This lid closes a drinking water tank, brings the water in and carries the float that shuts it off. Datum: tank axis, top of the rim z = 0.

The rim is a flat flange, 194 mm across and 0.6 mm thick. A 1/4 inch push-fit elbow comes down at x = 50; its tube stop is at z = 22 and its lower face at z = 6. A vent hose with 5.6 mm bore pushes on at x = -65, down to z = 4. The tank must breathe.

The float's arm, 10.2 mm wide, turns on a 2 mm pin at x = 58, z = -12. When level, its rubber washer seals at x = 50, z = -8 with up to 7.5 N, against 3.5 bar. It may drop 12°; the arm's heel reaches 12 mm past the pin, its top 3.5 mm above the pin's level. Foam round the tank, 232 mm across at its top, ends at z = -7.5. The lid lifts off by hand. 20,000 a year.

Everything the water touches here can be one moulding in food-grade polypropylene. The plate is 2 mm thick, with a skirt 7 mm deep round the rim. Four barbs reach 0.5 mm under the rim's edge. Above each, a slot through the plate frees the skirt to spring, and also lets the mould form the barb. A 16 mm wide tab runs out past the foam for lifting.

The inlet is a 6.4 mm stem for the elbow, ending below in a nozzle with a 2.5 mm tip. At 3.5 bar that takes 4.9 × 0.35 = 1.7 N to shut, a quarter of what the float can give. The 1.5 mm hole passes roughly 1.7 L/min wide open.

Two ears hold the pin in 1.95 mm holes, a press fit. A small post, 6.1 mm long, meets the arm's heel at 12°. The vent stub is 6.3 mm across, to stretch the hose, and a 2 mm hole lets air in.

CAD program (FreeCAD, mm):

```python
"""Tank lid."""

import math

import FreeCAD as App
import Part
from FreeCAD import Vector

HANDS = (-1, 1)
DRAFT = 0.6
PIN_D = 2
TANK_RIM = 194
LID_T = 2
SKIRT_Z, LID_CLIPS, CLIP_ARC, BARB_ARC, LID_TAB = -7, 4, 26, 8, (16, 128)  # the tab's width and reach
NOZZLE_X, NOZZLE_Z, NOZZLE_TIP, VENT_X, HINGE_X, HINGE_Z = 50, -8, 2.5, -65, 58, -12  # from the lid's underside
FLOAT_DROP = 12
ARM_Z = NOZZLE_Z - 0.5
VENT_D = 6
SUPPLY_D = 6.35
HOSE_LAP = 18

ORIGIN, X_AXIS, Z_AXIS = Vector(0, 0, 0), Vector(1, 0, 0), Vector(0, 0, 1)


def turned(*points, arc=360):
    """A profile of (radius, z), revolved about z."""
    outline = [Vector(radius, 0, z) for radius, z in points]
    return Part.Face(Part.makePolygon(outline + outline[:1])).revolve(ORIGIN, Z_AXIS, arc)


def round_the_lid(arc, *points):
    """A profile of (radius, z), swept through an arc at each of the lid's clips."""
    sector = turned(*points, arc=arc)
    pitch = 360 / LID_CLIPS
    return [sector.rotated(ORIGIN, Z_AXIS, (pitch - arc) / 2 + i * pitch) for i in range(LID_CLIPS)]


def drafted_block(length, width, height, base):
    """A block centred on its base, narrowing by the draft; a negative height runs down."""
    x, y, rise = length / 2, width / 2, abs(height)
    inset = rise * math.tan(math.radians(DRAFT))
    block = Part.makeWedge(-x, 0, -y, inset - y, inset - x, x, rise, y, y - inset, x - inset)
    return block.rotated(ORIGIN, X_AXIS, math.copysign(90, height)).translated(base)


def drafted_round(diameter, height, base):
    """A round bar, narrowing by the draft; a negative height runs down."""
    rise = abs(height)
    end_r = diameter / 2 - rise * math.tan(math.radians(DRAFT))
    return Part.makeCone(diameter / 2, end_r, rise, base, Vector(0, 0, math.copysign(1, height)))


r, (tab_w, tab_reach) = TANK_RIM / 2 + 0.2, LID_TAB
heel_x, turn = HINGE_X + 12, math.radians(FLOAT_DROP)
stop_z = HINGE_Z + (heel_x - HINGE_X) * math.sin(turn) + (ARM_Z - HINGE_Z) * math.cos(turn)

lid = turned((0, 0), (r, 0), (r + 0.1, SKIRT_Z), (r + 2, SKIRT_Z), (r + 1.8, LID_T), (0, LID_T))
# slots free the skirt to spring
lid = lid.cut(round_the_lid(CLIP_ARC, (r - 1.8, -0.1), (r - 0.02, -0.1), (r, LID_T), (r - 1.9, LID_T)))
lid = lid.fuse(
    round_the_lid(
        BARB_ARC, (r, -0.3), (r - 0.7, -1.3), (r - 0.7, -1.8), (r + 0.5, SKIRT_Z + 1), (r + 0.5, -0.3)
    )
)

tab = drafted_block(tab_reach - r - 1, tab_w, 2.4, Vector((r + 1 + tab_reach) / 2, 0, SKIRT_Z))
stem = Part.makeCylinder((SUPPLY_D + 0.05) / 2, 20, Vector(NOZZLE_X, 0, LID_T))  # stem for a 1/4 inch push-fit elbow
vent = drafted_round(VENT_D + 0.3, HOSE_LAP, Vector(VENT_X, 0, LID_T))
nozzle = Part.makeCone(NOZZLE_TIP / 2, 3.6, -NOZZLE_Z, Vector(NOZZLE_X, 0, NOZZLE_Z))
hinge = [drafted_block(8, 2.4, HINGE_Z - 4, Vector(HINGE_X, hand * 6.6, 0)) for hand in HANDS]
stop = drafted_block(5, 2, stop_z, Vector(heel_x - 1, 0, 0))  # the float's heel stops here
lid = lid.fuse([tab, stem, vent, nozzle, *hinge, stop])

lid = lid.cut(
    [
        drafted_round(3.8, -(LID_T + 22), Vector(NOZZLE_X, 0, LID_T + 20)),
        Part.makeCylinder(1.5 / 2, 10, Vector(NOZZLE_X, 0, -10)),
        drafted_round(4, -(LID_T + HOSE_LAP), Vector(VENT_X, 0, LID_T + HOSE_LAP)),
        Part.makeCylinder(2 / 2, LID_T, Vector(VENT_X - 16, 0, 0)),  # air hole
        Part.makeCylinder((PIN_D - 0.05) / 2, 20, Vector(HINGE_X, -10, HINGE_Z), Vector(0, 1, 0)),
    ]
)

result = lid.removeSplitter()
Part.show(result)
```
